- Ties the left and right driven wheels of a pool cleaner, so that one motor turns both.
- Measured from the robot's middle: a plastic plain bush for an 8 mm shaft on each side, its flange ending at 96.8 mm.
- Each end carries a pinion from 97.2 mm outward. The pinion's bore is for 8 mm with a flat at 7 mm across, and is 8 mm deep to a 2.8 mm web.
- An M4 x 12 screw with a 1 mm washer holds each pinion from outside.
- It must slide through both bushes from one side before the pinions go on.
- Torque up to 0.9 N m, 1.8 in a jam; 200 rpm, both ways.
- Lies in open chlorinated or salt water.
- Need: 50,000 a year.

One diameter from end to end lets the shaft slide through both bushes, so I start from bright bar. Bar of 5/16 inch, 7.94 mm, runs in 8 mm bushes as drawn and needs no turning along its length. Stainless 316 stands chlorine and salt.

Strength is no issue: 0.9 N m gives 9 MPa in torsion along the shaft (16 T / πd³). At the ends, where 1 mm is left between flat and thread, it is about 16, and in a jam twice that.

The pinions' webs set the length: each end lies 97.2 + 8 = 105.2 mm from the middle, so the shaft is 210.4 mm long. A flat 8 mm long at each end, 3 mm from the axis, turns its pinion. Both flats face the same way, so one set-up mills them. The screws reach 8.2 mm into the ends, so I tap M4 10 mm deep in a 13 mm hole. Chamfers of 0.5 mm lead the shaft into its bushes. The lathe faces and taps the ends.

CAD program (build123d, mm):

```python
"""Cross shaft. Ties the rear wheels together; each end has a flat and a tapped hole for a pinion."""

import math
from build123d import *

DRAFT = math.tan(math.radians(0.7))
FACE = 8
SHAFT_D, SHAFT_FLAT = 8, 7
GEAR_X = 97.2


def pin(d, tip, root, at=(0, 0), plane=Plane.XY, lean=DRAFT):
    """A drafted boss or core pin: d across at its tip, and wider toward its root."""
    length, way = abs(root - tip), plane.z_dir * math.copysign(1, root - tip)
    seat = Plane(plane.from_local_coords((*at, tip)), z_dir=way)
    return Solid.make_cone(d / 2, d / 2 + lean * length, length, seat) if lean else Solid.make_cylinder(d / 2, length, seat)


def bore(d, start, end, at=(0, 0), plane=Plane.XY):
    return pin(d, start, end, at, plane, 0)


SHAFT_END = GEAR_X + FACE
TAP_DRILL_DEPTH, TAP_DEPTH, SHAFT_CHAMFER = 13, 10, 0.5
BAR_D = 25.4 * 5 / 16  # bright bar, which runs in 8 mm bushes

with BuildPart() as shaft:
    add(bore(BAR_D, 0, SHAFT_END))
    chamfer(shaft.edges().filter_by(GeomType.CIRCLE).sort_by(Axis.Z)[-1], SHAFT_CHAMFER)
    with Locations((SHAFT_FLAT, 0, SHAFT_END)):
        Box(SHAFT_D, SHAFT_D, 2 * FACE, mode=Mode.SUBTRACT)
    add(bore(4, SHAFT_END - TAP_DEPTH, SHAFT_END), mode=Mode.SUBTRACT)
    add(bore(3.3, SHAFT_END - TAP_DRILL_DEPTH, SHAFT_END), mode=Mode.SUBTRACT)
    mirror(about=Plane.XY)

result = shaft.part
```
